Two wrist joints of a six-axis arm use this body. Each holds one joint drive and bolts to the link before it, at right angles. Measure z along the drive axis from the seam at its output.

- Links meet at Ø92 with a 0.5 mm seam.
- The mounting face is 51 mm from the drive axis; its centre is at z = 51.
- The mating part there has a Ø50.15 recess whose floor lies 2.5 mm beyond that face, six M4 screws on a 40 mm circle and a Ø4 dowel on the same circle, 30° from a screw and towards the cover, at z = 71. A harness needs Ø14.
- Seal: Ø82, z = 0.5 to 4.5. Output bearing: Ø80, z = 5 to 17, held by nine M4 screws on a 72 mm circle, with the branch midway between two of them, 20° from each.
- Behind the bearing, a gear carrier centres on Ø64 and seats on a face at z = 23.
- An Ø82 circuit board sits at z = 96. A cover with an O-ring plugs an Ø86 bore, 9 mm deep, ending at z = 103.
- Torque: 28 N m about either axis. IP54.
- 400 a year, on a small tooling budget.

Two hollow barrels that cross at right angles suit a sand casting with a core: A356, milled from three sides and painted. A die-casting tool would not pay at 400 a year.

Barrel and branch are both 92 mm across. The barrel's cast wall is 3.5 mm and the branch's is 4 mm. The blend between them is 22 mm at the sides and tightens to 4 mm in the crotch, where the seam and cover rims are near.

A 6 mm bulkhead from z = 17 to 23 takes the bearing on one face and the gear carrier on the other. Its nine 4.5 mm holes let the screws come from the back, so none shows at the seam.

The branch ends in a 5 mm flange with a Ø50 × 2.5 mm pilot. The M4 threads run through both, which gives 7.5 mm of thread. A zero mark at each seam helps to set the joint, and a notch at the cover's rim takes a blade. The notch is 1 mm deep and stops 2 mm in from the outside, which leaves the O-ring's bore and its lead-in chamfer whole. Cut right through the 3 mm rim, it would open the bore 0.5 mm deeper than the chamfer, and its sharp edge could nick the ring as the cover goes in.

The part in build123d (millimetres):

```python
"""Wrist housing."""

import math
from functools import cache
from build123d import *

CLEARANCE = {2.5: 2.9, 3: 3.4, 4: 4.5, 5: 5.5, 6: 6.6}
LEAD = 0.5  # lead-in chamfer
EDGE = 0.3  # break on the cut edges that a hand meets
SEAM = 0.5  # gap between two links
COVER_SEAT = 9
RELIEF = 0.5  # of the output hub under the outer bearing ring
MARK_WIDTH, MARK_LENGTH = 1, 3  # zero mark at each seam
MARK_AZIMUTH = {"J1": 90, "J2": 270, "J3": 0, "J4": 270, "J5": 180}  # of its mate across the seam
PRY_WIDTH, PRY_DEPTH, PRY_REACH, PRY_AZIMUTH = 6, 1, 2, 45  # notch for a blade under the cover's rim; it stops short of the O-ring's bore
STOCK = 2  # on the machined faces of castings
DOWEL_D = 4

class SMALL:  # J4, J5, J6
    """The small size of joint. z runs from the seam at the output into the housing; the housing's branch points along +x."""

    d, wall, front, branch, rear, side_blend, crotch_blend = 92, 3.5, 51, 51, 52, 22, 4
    boss_d, boss_h, flange, cable_hole = 50, 2.5, 5, 14  # output face
    seal_d, bearing_d, z_bearing, bearing_w = 82, 80, 5, 12
    bulkhead, can_d = 6, 64  # thickness, and the bore that centres the gear carrier
    out_pcd, out_count, out_screw = 40, 6, (4, 16)
    mount_pcd, mount_count, mount_screw = 72, 9, (4, 20)
    z_seal = z_bearing - RELIEF
    z_bulkhead = z_bearing + bearing_w
    z_can = z_bulkhead + bulkhead
    room_d = d - 2 * wall
    mouth_d = room_d + 1


UP = (Align.CENTER, Align.CENTER, Align.MIN)
DOWN = (Align.CENTER, Align.CENTER, Align.MAX)


def polar(radius, angle):
    return radius * math.cos(math.radians(angle)), radius * math.sin(math.radians(angle))


def circle_of(pcd, count, start=0):
    return [polar(pcd / 2, start + 360 * i / count) for i in range(count)]


def contour(corners):
    """A closed outline through corners (u, v) or (u, v, break): a chamfer, or a radius if negative. Gives (u, v, signed radius of the arc that ends there)."""
    path = []
    for before, here, after in zip(corners[-1:] + corners[:-1], corners, corners[1:] + corners[:1]):
        size, at = here[2] if len(here) > 2 else 0, Vector(*here[:2])
        if not size:
            path.append((at.X, at.Y, 0))
            continue
        a, b = (Vector(*before[:2]) - at).normalized(), (Vector(*after[:2]) - at).normalized()
        run = size if size > 0 else -size / math.tan(math.acos(a.dot(b)) / 2)
        start, end = at + a * run, at + b * run
        path += [(start.X, start.Y, 0), (end.X, end.Y, 0 if size > 0 else math.copysign(size, a.cross(b).Z))]
    return path


def outline(corners, plane=Plane.XY):
    path = contour(corners)
    with BuildSketch(plane) as sketch:
        with BuildLine():
            for (u0, v0, _), (u1, v1, radius) in zip(path[-1:] + path[:-1], path):
                if radius:
                    RadiusArc((u0, v0), (u1, v1), radius)
                elif math.dist((u0, v0), (u1, v1)) > 1e-6:
                    Line((u0, v0), (u1, v1))
        make_face()
    return sketch.sketch


def radii(corners):
    return [(d / 2, *rest) for d, *rest in corners]


def half_section(corners):
    """Half the section of a round piece, from corners (diameter, z, break)."""
    return outline(radii(corners), Plane.XZ)


def branch_plane(j, front):
    return Plane(origin=(j.branch, 0, front), x_dir=(0, 0, 1), z_dir=(1, 0, 0))


def output_holes(j):
    return circle_of(j.out_pcd, j.out_count, 180 / j.out_count)


def dowel_place(j):
    return j.out_pcd / 2, 0


def mount_holes(j):
    return circle_of(j.mount_pcd, j.mount_count, 180 / j.mount_count)


def output_boss(j):
    """The pilot on a link, for the output hub or a tube's end."""
    return [(j.boss_d, 0), (j.boss_d, j.boss_h, LEAD), (j.cable_hole, j.boss_h)]


@cache
def output_drillings(j, depth):
    with BuildPart() as holes:
        with Locations(*[(x, y, j.boss_h) for x, y in output_holes(j)]):
            Cylinder(j.out_screw[0] / 2, depth, align=DOWN)
        with Locations((*dowel_place(j), j.boss_h)):
            Cylinder(DOWEL_D / 2, depth, align=DOWN)
    return holes.part


@cache
def zero_mark(j, joint):
    with BuildPart() as mark:
        with Locations(polar(j.d / 2, MARK_AZIMUTH[joint])):
            Cylinder(MARK_WIDTH / 2, MARK_LENGTH, align=DOWN)
    return mark.part


@cache
def rim_break(d):
    """What a chamfer takes off the rim of a round face at z = 0 that looks up."""
    with BuildPart() as ring:
        revolve(half_section([(d - 4 * EDGE, EDGE), (d + 2 * EDGE, EDGE), (d + 2 * EDGE, -2 * EDGE)]), Axis.Z)
    return ring.part


@cache
def tee_skin(j, front):
    """Barrel and branch of one diameter, with a blend that is wide at the sides and tight in the crotch."""
    r, wide, tight = j.d / 2, j.side_blend, j.crotch_blend
    with BuildPart() as barrel:
        with Locations((0, 0, SEAM - front)):
            Cylinder(r, front + j.rear - SEAM, align=UP, rotation=(0, 0, 180))
        extrude(outline([(0, -wide), (r, -r - tight), (r + 5, -r - tight), (r + 5, r + tight), (r, r + tight), (0, wide)], Plane.XZ), j.d, both=True, mode=Mode.SUBTRACT)
    with BuildPart() as branch:
        Cylinder(r, j.branch, align=UP, rotation=(0, 90, 0))
        extrude(outline([(wide, 0), (r + tight, r), (r + tight, r + 5), (-5, r + 5), (-5, -r - 5), (r + tight, -r - 5), (r + tight, -r)], Plane.XZ), j.d, both=True, mode=Mode.SUBTRACT)
    faces = [*barrel.faces().filter_by(GeomType.CYLINDER), *barrel.faces().filter_by(Axis.Z), *branch.faces().filter_by(GeomType.CYLINDER), *branch.faces().filter_by(Axis.X)]
    weights = [[u * v for v in (1, math.sqrt(0.5), 1)] for u in (1, math.sqrt(0.5), 1)]
    for side in (-1, 1):
        rims = []
        for way in (-1, 1):
            net = [[(h + blend, side * y, way * h), (h, side * y, way * h), (h, side * y, way * (h + blend))] for y, h, blend in ((r, 0, wide), (r, r, tight), (0, r, tight))]
            faces.append(Face.make_bezier_surface(net, weights))
            rims.append(Edge.make_tangent_arc(net[0][0], (-1, 0, 0), net[0][2]))
        faces.append(Face(Wire([*rims, Edge.make_line((0, side * r, -wide), (0, side * r, wide))])))
    return Solid(Shell(faces)).translate((0, 0, front))


@cache
def housing_room(j, front):
    """The cored room behind the bulkhead."""
    floor, roof = j.z_can + STOCK, front + j.rear - COVER_SEAT - 1
    with BuildPart() as room:
        with BuildSketch(Plane.YZ):
            with Locations((0, front)):
                Circle(j.room_d / 2 - 0.5)
            with Locations((0, (floor + 2 + roof) / 2)):
                Rectangle(j.d, roof - floor - 2, mode=Mode.INTERSECT)
            fillet(vertices().filter_by(lambda v: abs(abs(v.Y - front) - 1) > 2), 6)
        extrude(amount=j.branch - j.flange)
        fillet(faces().sort_by(Axis.X)[-1].edges(), 3)
        revolve(half_section([(0, floor), (j.bearing_d + 2, floor), (j.room_d, floor + 1.5), (j.room_d, roof + 2), (j.room_d - 3, roof + 3.5), (0, roof + 3.5)]), Axis.Z)
    return room.part


def housing_bores(j, front):
    end = front + j.rear
    return [(0, SEAM), (j.seal_d + 2 * LEAD, SEAM), (j.seal_d, SEAM + LEAD), (j.seal_d, j.z_seal), (j.bearing_d, j.z_seal), (j.bearing_d, j.z_bulkhead), (j.can_d, j.z_bulkhead), (j.can_d, j.z_can),
            (j.bearing_d + 1, j.z_can), (j.bearing_d + 1, j.z_can + STOCK + 1), (j.can_d, j.z_can + STOCK + 1), (j.can_d, end - COVER_SEAT), (j.mouth_d, end - COVER_SEAT), (j.mouth_d, end - LEAD), (j.mouth_d + 2 * LEAD, end), (0, end)]


@cache
def housing(j, front, branch_joint):
    with BuildPart() as part:
        add(tee_skin(j, front))
        add(housing_room(j, front), mode=Mode.SUBTRACT)
        revolve(half_section(housing_bores(j, front)), Axis.Z, mode=Mode.SUBTRACT)
        with Locations(Location((0, 0, SEAM), (180, 0, 0)), Pos(0, 0, front + j.rear), branch_plane(j, front)):
            add(rim_break(j.d), mode=Mode.SUBTRACT)
        with Locations(*[(x, y, j.z_bulkhead) for x, y in mount_holes(j)]):
            Cylinder(CLEARANCE[j.mount_screw[0]] / 2, j.bulkhead, align=UP, mode=Mode.SUBTRACT)
        with Locations(branch_plane(j, front)):
            add(output_face(j))
            Cylinder(j.cable_hole / 2, 2 * j.flange, mode=Mode.SUBTRACT)
            add(output_drillings(j, j.boss_h + j.flange), mode=Mode.SUBTRACT)
            add(zero_mark(j, branch_joint), mode=Mode.SUBTRACT)
        with Locations((-j.d / 2, 0, SEAM)):
            Cylinder(MARK_WIDTH / 2, MARK_LENGTH, align=UP, mode=Mode.SUBTRACT)
        with Locations(Rot(0, 0, PRY_AZIMUTH) * Pos(j.d / 2, 0, front + j.rear)):
            Box(2 * PRY_REACH, PRY_WIDTH, PRY_DEPTH, align=DOWN, mode=Mode.SUBTRACT)
    return part.part


@cache
def output_face(j):
    with BuildPart() as boss:
        revolve(half_section([(j.cable_hole, 0), *output_boss(j)]), Axis.Z)
    return boss.part


result = housing(SMALL, SMALL.front, 'J4')
```
